Each end of a vacuum interrupter's alumina tube needs a metal closure that stays leak-tight for the life of the breaker.

- Tube: 127 mm outside, 113 mm inside. Its end face is the datum.
- The closure's outer face lies 16 mm beyond the datum. A copper stem's 54 mm collar seats there at one end of the vessel.
- In the middle pass a 39.9 mm stem at one end and a 39.8 mm guide at the other.
- Inside, a bellows 56 mm across and a shield 108 mm across stand on the end wall.
- One design serves both ends.
- All vacuum-tight joints are made in one vacuum furnace run, and the tube must not crack as they cool.
- Atmospheric pressure outside, vacuum inside.
- 900 a year.

Cooling from the furnace is the hardest moment: a metal that shrinks much more than alumina would crack the tube or tear the joint. Kovar shrinks nearly with it. What difference remains is taken by a thin edge, so the part is a cup of 1.5 mm sheet that meets the ceramic only with its rim.

The rim is 122 mm outside and 119 mm inside, which puts it near the middle of the tube's 7 mm wall. The cup is 16 mm high, as the stem's seat asks. The air presses on it with about 1.2 kN.

The inside corner radius is 3.5 mm, which leaves a floor flat to 112 mm across, enough for the 108 mm shield and the bellows. The 40 mm hole centres either the stem or the guide.

At 900 a year the cups are spun over a simple former; a drawing die would cost more than it saves.

The part in FreeCAD (millimetres):

```python
"""End cup. Kovar shrinks with the alumina from the braze. The furnace jig centres it on the tube.
z = 0 is the cup's outer face; its rim, at z = 16, meets the tube's end face."""

import FreeCAD as App
import Part
from FreeCAD import Vector

CUP_H = 16
CUP_D = 122
CUP_T = 1.5
CUP_HOLE = 40
CUP_BEND = 3.5


def rounded_cylinder(radius, z, height, bend):
    """A cylinder standing at z, with its bottom edge rounded."""
    body = Part.makeCylinder(radius, height, Vector(0, 0, z))
    bottom = [e for e in body.Edges if abs(e.CenterOfMass.z - z) < 1e-4]
    return body.makeFillet(bend, bottom)


hole = CUP_HOLE
d = CUP_D
height = CUP_H
t = CUP_T

r = d / 2
outside = rounded_cylinder(r, 0, height, CUP_BEND + t)
inside = rounded_cylinder(r - t, t, height - t, CUP_BEND)
piece = outside.cut(inside).cut(Part.makeCylinder(hole / 2, height))

result = piece.removeSplitter()
Part.show(result)
```
